At the tip of a robot's wrist a rotating tool flange comes out of a reducer, and a fixed part has to hold the 30 × 42 × 7 mm lip seal that keeps the grease in. It mounts on the reducer's front face, which has a Ø42 × 2 mm neck and four M2.5 threads on Ø48. The counterbores of the reducer's own screws begin at Ø55 on that face, and its Ø36 output turns inside the neck and stands 3 mm proud of the face. The flange runs through it as a Ø30 shank, widens to Ø40 at 17 mm from that face and ends at 27; a tool's collar needs at least the last 6 mm free. A Ø3 gauge pin must reach the shank radially at 13.8 mm, at 45° to the screws. Swarf and knocks from workpieces are to be expected. Quantity: 300 a year.

The part sits where blanks and chucks may hit it and has thin walls around its screws, so it is turned from C45 and blackened.

One Ø42 bore, 11 mm deep, does two jobs: its mouth fits over the reducer's neck and centres the part, and its inner end holds the seal. Seal and shaft are therefore concentric without a second fit. The lip closes only the shaft, and through a dry joint grease would creep past the neck to the screws. The reducer's face therefore gets a thin film of liquid sealant when the part is fitted.

The outside is Ø55. The four screws lie between seal and rim, with 1.5 mm of metal to the bore and 1 mm outside their counterbores.

In front the bore narrows to Ø31 and then opens to Ø41 for the last 4 mm. The flange's head turns in this recess with 0.5 mm around and behind it, so swarf has to turn a corner before it meets the lip. At 20.5 mm long the part leaves 6.5 mm of the head free. A radial Ø3 hole takes the gauge pin. Left open, it would lead swarf past the recess to the shank, 1.3 mm in front of the seal. A 3 mm rubber plug therefore shuts it, and is drawn only for the gauge pin. The plug reaches in no more than 10 mm, so that it stays 2.5 mm clear of the shank.

CAD program (FreeCAD, mm):

```python
"""Nose."""

import math

import FreeCAD as App
import Part
from FreeCAD import Vector

FLANGE_REACH = 100  # wrist centre to the tool flange
LEAD_IN = 0.5
CLEARANCE = {2.5: 2.9, 3: 3.4, 4: 4.5, 5: 5.5, 6: 6.6, 8: 9, 10: 11, 14: 15.5}
REAM_LOOSE = 0.03


def polar(r, angle):
    return r * math.cos(math.radians(angle)), r * math.sin(math.radians(angle))


def circle_of(count, d, start=0):
    return [polar(d / 2, start + 360 * k / count) for k in range(count)]


J6_FLANGE_TOP, J6_OUTPUT_FACE = 8, 11
J6_RECESS = 2
WRIST_FRONT = -65
NOSE_D, NOSE_L = 55, 20.5  # leaves 6.5 of the flange's spigot free for a tool's collar
NOSE_SEAL, NOSE_SEAL_DEPTH, NOSE_BOLTS = (30, 42, 7), 11, circle_of(4, 48)
NOSE_SINK = (5, 4.5)  # counterbore: diameter, depth
TOOL_D = 40
TOOL_HEAD = 10
TOOL_L = FLANGE_REACH + WRIST_FRONT - J6_OUTPUT_FACE + J6_RECESS
J6_ZERO, J6_ZERO_D = (45, 13.8), 3 + REAM_LOOSE  # angle, and height on the nose


def turned(outside, inside):
    """Revolves a ring from the (radius, z) corners of its outside and of its bore, each listed upward."""
    points = [Vector(r, 0, z) for r, z in outside + inside[::-1]]
    section = Part.Face(Part.makePolygon(points + points[:1]))
    return section.revolve(Vector(0, 0, 0), Vector(0, 0, 1), 360)


def edge(r, z, across, along, size=LEAD_IN):
    """A chamfered corner as two points, in rising z. across: -1 on an outside, 1 in a bore; along: 1 on a lower end, -1 on an upper."""
    return [(r + across * size, z), (r, z + along * size)][::along]


def low_edge(d, z, size=LEAD_IN):
    return edge(d / 2, z, -1, 1, size)


def high_edge(d, z, size=LEAD_IN):
    return edge(d / 2, z, -1, -1, size)


def low_mouth(d, z, size=LEAD_IN):
    return edge(d / 2, z, 1, 1, size)


NOSE_STEP = J6_OUTPUT_FACE - J6_RECESS - J6_FLANGE_TOP + TOOL_L - TOOL_HEAD - 0.5
NOSE_SECTION = ([*low_edge(NOSE_D, 0, 0.3), *high_edge(NOSE_D, NOSE_L)],
                [*low_mouth(NOSE_SEAL[1], 0), (NOSE_SEAL[1] / 2, NOSE_SEAL_DEPTH), (NOSE_SEAL[0] / 2 + 0.5, NOSE_SEAL_DEPTH),
                 (NOSE_SEAL[0] / 2 + 0.5, NOSE_STEP), (TOOL_D / 2 + 0.5, NOSE_STEP), (TOOL_D / 2 + 0.5, NOSE_L)])

nose = turned(*NOSE_SECTION)  # its face at z = 0 is fitted with liquid sealant

# Screw holes, counterbored from the front
sink, sunk = NOSE_SINK
for x, y in NOSE_BOLTS:
    nose = nose.cut(Part.makeCylinder(CLEARANCE[2.5] / 2, NOSE_L + 2, Vector(x, y, -1)))
    nose = nose.cut(Part.makeCylinder(sink / 2, sunk + 1, Vector(x, y, NOSE_L - sunk)))

# Reamed hole for the zero pin, from the outside into the bore
angle, height = J6_ZERO
nose = nose.cut(Part.makeCylinder(J6_ZERO_D / 2, (NOSE_D - NOSE_SEAL[0]) / 2,
                                  Vector(*polar(NOSE_D / 2, angle), height),
                                  Vector(*polar(-1, angle), 0)))  # a rubber plug shuts it, at most 10 deep

result = nose
Part.show(result)
```
